Inside an oil-cooled motor, the rotor's rear ball bearing needs a fixed seat. The carrier is screwed to the flat inner face of the end shield, from which all distances run inward; the shield offers a 70 mm pilot, 5 mm long, and holes for four M6 screws on a 122 mm circle, at 102, 174, 246 and 318 degrees from the top by way of the front. The bearing, 80 mm across, lies between 28 and 46 mm. It must float, pushed by a wave washer of 3 mm working height and 300 N. The rotor's fins turn from 60 mm onward, and the stator, with a bore of 156 mm, slides over the fitted carrier. An 11 mm lead bundle crosses near the top, 77 mm from the axis at 13 mm, and leaves through the shield. The pinion's 4.8 kN peak acts 47.5 mm beyond the front bearing; the bearings are 308 mm apart. This carrier is for a motor sectioned for display, which is dead and turned by hand, so the quarter from top to front stays open. The loads and the yearly need are those of the same carrier uncut, which has a fifth screw in that quarter. Yearly need: 600.

The load is small: 4.8 kN x 47.5 / 308 = 0.74 kN from the teeth, plus about half the rotor's weight. Grey iron carries that easily, and a sand casting turned all over gives seat, pilot bore and face true to each other.

The flange is 138 mm across, so the stator's bore passes it with 9 mm to spare all round. It is 13 mm thick, and its four holes are tapped, because the screws come from outside through the shield. The body is 105 mm across, which leaves 12.5 mm of wall round the bearing. It ends 55 mm from the shield, 5 mm short of the fins.

The seat's floor lies 3 mm behind the bearing, for the wave washer. The circlip groove in front leaves 0.5 mm of float. A 40 mm round notch lets the leads through; at 22 mm deep it stops 3 mm before the seat. With the quarter cut away, the seat still wraps three quarters of the bearing and holds it.

CAD program (build123d, mm):

```python
"""Bearing carrier. z = 0 is the face on the rear shield, and inward is negative z.

Angles count from the top toward the front. A name that ends in _X is a station along the motor's axis,
counted from the middle of the drum's shell; the shield's face lies at 265.
"""

from math import cos, radians, sin
from build123d import *

EDGE = 1
ROTOR_BEARING = (40, 80, 18)  # 6208-2RS
BORE_CLIP = {80: (2.5, 83.5, 2.65, 8.5, 7, 3, 10), 90: (3, 93.5, 3.15, 8.6, 7.6, 3.5, 11)}
SHELL_D = 400
CUT_ARC = 90  # the open quarter, from the top to the front
REAR_BEARING_X = 219
REAR_FLOAT = 0.5
ROTOR_STOP_D = 70
WAVE_WASHER = (71, 79.5, 0.8, 3)  # bore, outside, sheet, working height
SHIELD_X = 265
CARRIER_X, CARRIER_D, CARRIER_FLANGE_D, CARRIER_FLANGE_T = 210, 105, 138, 13
CARRIER_SCREWS, CARRIER_CIRCLE, CARRIER_FROM = 5, 122, 102  # M6
CARRIER_ANGLES = range(CARRIER_FROM, 360, 360 // CARRIER_SCREWS)  # the last goes with the quarter
LEAD_ANGLE, LEAD_NOTCH_D, LEAD_NOTCH_R, LEAD_NOTCH_L = 356, 40, 66, 22  # in the bearing carrier
DOWN = (Align.CENTER, Align.CENTER, Align.MAX)
CUT = Mode.SUBTRACT


def polar(r, angle):
    return r * cos(radians(angle)), r * sin(radians(angle))


def around(r, angles, z=0, facing=Location()):
    """Places on a circle about z."""
    return [Rot(0, 0, angle) * Pos(r, 0, z) * facing for angle in angles]


def outline(*corners, plane=Plane.XZ, zero=0):
    """A closed outline through (r, z) corners, with z counted from zero. A third number rounds the corner, or chamfers it if negative."""
    with BuildSketch(plane) as sketch:
        with BuildLine():
            Polyline(*[(c[0], c[1] - zero) for c in corners], close=True)
        make_face()
        for r, z, size in (c for c in corners if len(c) == 3):
            corner = sketch.vertices().sort_by_distance((r, z - zero, 0))[0]
            fillet(corner, size) if size > 0 else chamfer(corner, -size)
    return sketch.sketch


def groove(d, floor_d, z0, z1):
    """The corners of a square groove, for an outline that runs from z0 to z1."""
    return (d / 2, z0), (floor_d / 2, z0), (floor_d / 2, z1), (d / 2, z1)


def bore_clip_groove(d, z, kind=BORE_CLIP):
    """The groove of a DIN 472 circlip, or of a snap ring, that ends at z."""
    _, floor_d, width, *_ = kind[round(d)]
    return groove(d, floor_d, z - width, z)


def sector(z0, z1, first=0, arc=CUT_ARC):
    """What a section cut takes away."""
    with BuildPart() as wedge:
        revolve(outline((0, z0), (SHELL_D, z0), (SHELL_D, z1), (0, z1)).rotate(Axis.Z, first), Axis.Z, arc)
    return wedge.part


def bearing_carrier_section():
    floor, flange, seat_r = REAR_BEARING_X + ROTOR_BEARING[2] + WAVE_WASHER[3], SHIELD_X - CARRIER_FLANGE_T, ROTOR_BEARING[1] / 2
    return outline((ROTOR_STOP_D / 2, SHIELD_X, -0.5), (CARRIER_FLANGE_D / 2, SHIELD_X, -0.5), (CARRIER_FLANGE_D / 2, flange, -EDGE), (CARRIER_D / 2, flange, 3), (CARRIER_D / 2, CARRIER_X, -6),
                   (seat_r, CARRIER_X, -EDGE), *bore_clip_groove(2 * seat_r, REAR_BEARING_X - REAR_FLOAT), (seat_r, floor), (ROTOR_STOP_D / 2, floor), zero=SHIELD_X)


quarter = sector(CARRIER_X - SHIELD_X, 0)
with BuildPart() as carrier:
    revolve(bearing_carrier_section(), Axis.Z)
    with Locations(*around(CARRIER_CIRCLE / 2, CARRIER_ANGLES)):
        Hole(6 / 2)
    with Locations(polar(LEAD_NOTCH_R, LEAD_ANGLE)):
        Cylinder(LEAD_NOTCH_D / 2, LEAD_NOTCH_L, align=DOWN, mode=CUT)
    add(quarter, mode=CUT)

result = carrier.part
```
